- This block holds 96 suction and 96 dispense needles over a microplate and feeds them.
- Datum: the middle of the well field, at the block's underside. Wells: 12 x 8, 9 mm pitch, 6.6 mm wide. The plate can shift 2 mm sideways.
- Steel needles: suction 1.5 mm outside, over well centres; dispense 1.1 mm, beside them. No glue.
- Rear: a flat bar, 57.6 mm behind, with 5 mm high headers: suction 19 mm up, centred; dispense 7 mm up, centred 4.5 mm left. Front: a flat steel plate.
- Seals: 2 mm silicone cord, 25% squeeze.
- M5 tie rods 62 mm left and right, 13 mm up, with levelling play. A 3 mm key pin, 62 mm right and 5 mm up, stands 12 mm out of the bar.
- Holder on top, 26 mm up: four M2.5 screws, 27 mm left and right, 15.6 and 27.6 mm behind.
- 0.8 bar; 100 N on the front edge; 50 C ultrasonic bath. Its weight rests on the needles.
- 500 a year.

Since the block's weight lands on the needles, it is acetal: under 0.5 kg, where steel would be well over 2 kg. Acetal also bears the warm bath and drills cleanly.

Each column has two 4.5 mm galleries, drilled from both ends to meet in the middle of the 100 mm depth. The lower ones are shifted half a pitch, so the suction holes pass between them with 1.5 mm of wall.

Dispense needles stand 3.5 mm beside the suction needles. With the plate shifted 2 mm, they are 1.5 mm from the well's middle. Directly under their galleries they would be 2.5 mm off, almost at the wall.

Needle holes are 0.05 mm undersize for a press fit without glue. Seal grooves are 1.5 mm deep, so the hard faces meet at 25% squeeze. Two grooves, 11 mm high overall, with 1 mm between them and 1.5 mm outside, make up the 26 mm height.

Tie-rod holes are 6 mm, for levelling. A 4.5 mm hole at the rear clears the key pin.

CAD program (CadQuery, mm):

```python
"""Wash head. The origin is the middle of the block's underside, 7.64 mm behind the middle of the well field."""

import cadquery as cq

BOTH = (-1, 1)
COARSE = {2: 0.4, 2.5: 0.45, 3: 0.5, 4: 0.7, 5: 0.8}

CARRIER = (-93, 61, 101)
NEST = (128.5, 86.2)
PLATE = (127.76, 85.48)
DATUM = [(n - p) / 2 for n, p in zip(NEST, PLATE)]  # the plate lies against the right and rear walls of its nest
PITCH = 9
COLUMNS, ROWS = [(i - 5.5) * PITCH for i in range(12)], [(j - 3.5) * PITCH for j in range(8)]
HEAD = (102, 69, 124)
HEAD_W = 140
HEAD_D = 100
HEAD_H = 26
FIELD_Y = CARRIER[1] + DATUM[1] - HEAD[1]
SUCTION, DISPENSE = (1.5, 0.9, 27, 19), (1.1, 0.5, 10.5, 6)
PAIR, NEEDLE_PRESS, NEEDLE_HOLES = -3.5, 0.05, (16.9, 5.4)
LEVELS, GALLERY_D = [(0, 19), (-PITCH / 2, 7)], 4.5  # suction and dispense galleries: sideways shift, height
SEAL_R = 4.2
SEAL_GROOVE = (2.6, 1.5)
TIES, TIE_HOLE = [(s * 62, HEAD_H / 2) for s in BOTH], 6  # the head has room round the tie rods to be levelled
KEY = (62, 5)
KEY_OUT = 12
HOLDER_Y = 14
HOLDER_SCREWS = [(i * 3 * PITCH, HOLDER_Y + j * 6) for i in BOTH for j in BOTH]
HOLDER_TAP = (2.5, 8)


def across(y):
    """The workplane at that y, with x to the right and z up; it faces the front."""
    return cq.Workplane("XZ", origin=(0, y, 0))


SUCTION_PLACES = [(x, FIELD_Y + y) for x in COLUMNS for y in ROWS]
DISPENSE_PLACES = [(x + PAIR, y) for x, y in SUCTION_PLACES]
GALLERIES = [(x + shift, z) for shift, z in LEVELS for x in COLUMNS]
ROW_L = COLUMNS[-1] - COLUMNS[0]

head = cq.Workplane("XY").box(HEAD_W, HEAD_D, HEAD_H, centered=(True, True, False))

# seal grooves round the gallery mouths, front and back
width, depth = SEAL_GROOVE
outer, inner = 2 * SEAL_R + width, 2 * SEAL_R - width
for s in BOTH:
    for level in LEVELS:
        groove = (
            across(s * HEAD_D / 2)
            .center(*level)
            .slot2D(ROW_L + outer, outer)
            .slot2D(ROW_L + inner, inner)
            .extrude(s * depth)
        )
        head = head.cut(groove)

# galleries and tie rod holes, right through from back to front
back = across(HEAD_D / 2)
head = head.cut(back.pushPoints(GALLERIES).circle(GALLERY_D / 2).extrude(HEAD_D))
head = head.cut(across(HEAD_D / 2).pushPoints(TIES).circle(TIE_HOLE / 2).extrude(HEAD_D))

# needle holes, up from the underside into the galleries
for places, needle, deep in zip((SUCTION_PLACES, DISPENSE_PLACES), (SUCTION, DISPENSE), NEEDLE_HOLES):
    needles = cq.Workplane("XY").pushPoints(places).circle((needle[0] - NEEDLE_PRESS) / 2).extrude(deep)
    head = head.cut(needles)

# tapped holes for the holder, each with its deeper pilot
tap_d, tap_depth = HOLDER_TAP
pitch = COARSE[tap_d]
for d, deep in ((tap_d, tap_depth), (tap_d - pitch, tap_depth + 2 * pitch)):
    screws = cq.Workplane("XY", origin=(0, 0, HEAD_H)).pushPoints(HOLDER_SCREWS).circle(d / 2).extrude(-deep)
    head = head.cut(screws)

# key hole in the back
head = head.cut(across(HEAD_D / 2).center(*KEY).circle(GALLERY_D / 2).extrude(KEY_OUT + 1))

result = head
```
